Closes the gear tray that drives a robot vacuum's side brush, and guides the brush's shaft.

- Datum: shaft axis at the tray's outer floor. Positions are (ahead, left); depths run downward, in mm.
- Tray rim at depth 11.8: a band round circles of radius 16.5 at (0, 0), 15.3 at (9.2, 15.9), 12.4 at (17.3, 30) and 12.7 at (29.3, 35.6).
- Gear pins, 2 mm, at the second and third points, reaching depth 14. The gears on them, and a 10 mm collar on the shaft, end at depth 11.5.
- Bosses for 2.2 mm screws at (0.3, 31), (27.6, 7.8) and (-17.7, 0).
- Acetal shaft, 8 mm, down to 18.5, where the 11 mm brush hub begins. The brush widens to 22 mm from 21.7.
- Chassis hole round the shaft: 28 mm, depth 15.6 to 17.6.
- Chassis bosses that carry the tray: 4.8 mm, at (-11, 21), (23, 0.2) and (35, 16.5), depth 11.8 to 15.6.
- 300 rpm; about 5 N sideways on the shaft. Hair and grit from below.
- 500,000 a year.

Hair is the main enemy here, and the load is light. The lower bearing can therefore be a plain bore in the cover: 5 N over 8 × 6.3 mm is 0.1 MPa. PA6 suits this, since it runs against an acetal shaft and not against its own kind.

The cover is a 1.8 mm plate with the tray's outline. A bush 11.6 mm across ends 0.4 mm short of the brush hub. Round it hangs a cup, 27 mm outside and 24 mm inside, that passes the chassis hole with 0.5 mm to spare. It reaches depth 20.8, so the hub's top 2.3 mm turns inside it, and hair has to climb over the cup's edge to reach the shaft.

The pin farther from the shaft stands in a round hole and locates the cover. The other has a slot that points at the first, so a small error in pitch doesn't jam the fit. Both have chamfered mouths. Cup, bush and holes all draw straight, without slides.

With a plain edge, the plate wouldn't clear the chassis boss at (23, 0.2): it would cut up to 0.07 mm into it. The edge therefore has a round notch there, 5.6 mm across and centred on the boss. That leaves 0.4 mm free, and takes only 0.5 mm from the plate where it lies on the tray's 1.7 mm wall.

The part in CadQuery (millimetres):

```python
"""Brush gear cover. The origin is the brief's datum; x points ahead, y to the right (the brief counts to the left) and z down."""

from math import acos, atan2, cos, degrees, dist, radians, sin
import cadquery as cq

DRAFT = 0.6
LEAD_IN = 0.4
SMALL_BOSS = 4.6
SMALL_CLEAR = 2.5
PINION, SECOND_WHEEL = (0.5, 14, 0.3), (0.5, 39, -0.3)
SECOND_PINION, THIRD_WHEEL, THIRD_PINION, OUTPUT_WHEEL = (0.6, 12, 0.3), (0.6, 42, -0.3), (0.8, 12, 0.3), (0.8, 34, -0.3)
PLATE = 1.8
CASE_H = 11.8
GEAR_PIN = 2.0
BRUSH_CASE_Z = 34.1
CASE_WALL = 1.7
PIN_PLAY = 0.05
PIN_SLOT = 2.35
GATE_ROOM = 0.5
GATE_ROOM_D = 10.0


def polar(r, angle, centre=(0, 0)):
    return (centre[0] + r * cos(radians(angle)), centre[1] + r * sin(radians(angle)))


def bearing_of(a, b):
    return degrees(atan2(b[1] - a[1], b[0] - a[0]))


def level(z):
    """A horizontal workplane at height z."""
    return cq.Workplane("XY", origin=(0, 0, z))


def wrap(sketch, *circles):
    """The outline of a band stretched round circles (x, y, radius), given counterclockwise."""
    normals = [bearing_of(a, b) - degrees(acos((a[2] - b[2]) / dist(a[:2], b[:2]))) for a, b in zip(circles, circles[1:] + circles[:1])]
    for k, (c, start, end) in enumerate(zip(circles, normals[-1:] + normals, normals)):
        first = polar(c[2], start, c)
        sketch = sketch.lineTo(*first) if k else sketch.moveTo(*first)
        sketch = sketch.threePointArc(polar(c[2], start + (end - start) % 360 / 2, c), polar(c[2], end, c))
    return sketch.close()


HUB_TOP = 15.6


def spacing(wheel, pinion):
    return wheel[0] * (wheel[1] + pinion[1]) / 2


def tip_r(gear):
    return gear[0] * (gear[1] / 2 + 1 + gear[2])


BRUSH_MESHES = [(OUTPUT_WHEEL, THIRD_PINION), (THIRD_WHEEL, SECOND_PINION), (SECOND_WHEEL, PINION)]  # 27.6 : 1
BRUSH_TRAIN = [polar(sum(spacing(*m) for m in BRUSH_MESHES[:k]), -60) for k in range(3)]
BRUSH_TRAIN += [polar(spacing(*BRUSH_MESHES[2]), -25, BRUSH_TRAIN[2])]
BRUSH_EARS = [(0.3, -31), (27.6, -7.8), (-17.7, 0)]
MOTOR_R = 12.7

# The second gear's pin locates the cover in a round hole; the other pin stands in a slot that points at it.
pin, locator = BRUSH_TRAIN[1:-1]
slot_angle = bearing_of(pin, locator)
pin_face = CASE_H - 0.2

case_circles = [(*p, tip_r(wheel) + 0.6 + CASE_WALL) for p, (wheel, _) in zip(BRUSH_TRAIN, BRUSH_MESHES)]
cover = (
    wrap(level(CASE_H), *case_circles, (*BRUSH_TRAIN[-1], MOTOR_R))
    .extrude(PLATE)
    .union(level(CASE_H).pushPoints(BRUSH_EARS).circle(SMALL_BOSS / 2).extrude(PLATE))
    .cut(level(CASE_H).pushPoints([pin, locator]).circle(GATE_ROOM_D / 2).extrude(GATE_ROOM))
    .union(level(pin_face).pushPoints([pin, locator]).circle(4.4 / 2).extrude(GATE_ROOM + 0.2))
)

# pin hole, pin slot and screw holes
cover = (
    cover
    .cut(level(CASE_H - 1).center(*locator).circle((GEAR_PIN + PIN_PLAY) / 2).extrude(PLATE + 1))
    .cut(level(CASE_H - 1).center(*pin).slot2D(PIN_SLOT, GEAR_PIN + PIN_PLAY, slot_angle).extrude(PLATE + 1))
    .cut(level(CASE_H - 1).pushPoints(BRUSH_EARS).circle(SMALL_CLEAR / 2).extrude(PLATE + 1))
)

# lead-ins for the pins
cover = (
    cover
    .cut(level(pin_face).center(*locator).circle(GEAR_PIN / 2 + LEAD_IN).extrude(2 * LEAD_IN, taper=45))
    .cut(
        level(pin_face)
        .center(*pin)
        .slot2D(PIN_SLOT + 2 * LEAD_IN, GEAR_PIN + PIN_PLAY + 2 * LEAD_IN, slot_angle)
        .extrude(0.6, taper=45)
    )
)

# the notch that clears a chassis boss
cover = cover.cut(level(CASE_H).center(23, -0.2).circle(5.6 / 2).extrude(PLATE))

# the cup that keeps hair off the shaft
plate_top = CASE_H + PLATE
cup_h = BRUSH_CASE_Z - 13.3 - plate_top
cover = (
    cover
    .union(level(plate_top).circle(27 / 2).extrude(cup_h, taper=DRAFT))
    .cut(level(plate_top + cup_h).circle(24 / 2).extrude(-cup_h, taper=DRAFT))
)

# the hub and its bore
cover = (
    cover
    .union(level(plate_top).circle(11.6 / 2).extrude(BRUSH_CASE_Z - HUB_TOP - 0.4 - plate_top, taper=DRAFT))
    .cut(level(CASE_H).circle(8.2 / 2).extrude(BRUSH_CASE_Z - HUB_TOP - CASE_H, taper=DRAFT))
    .cut(level(CASE_H).circle(8.2 / 2 + LEAD_IN).extrude(2 * LEAD_IN, taper=45))
)

result = cover
```
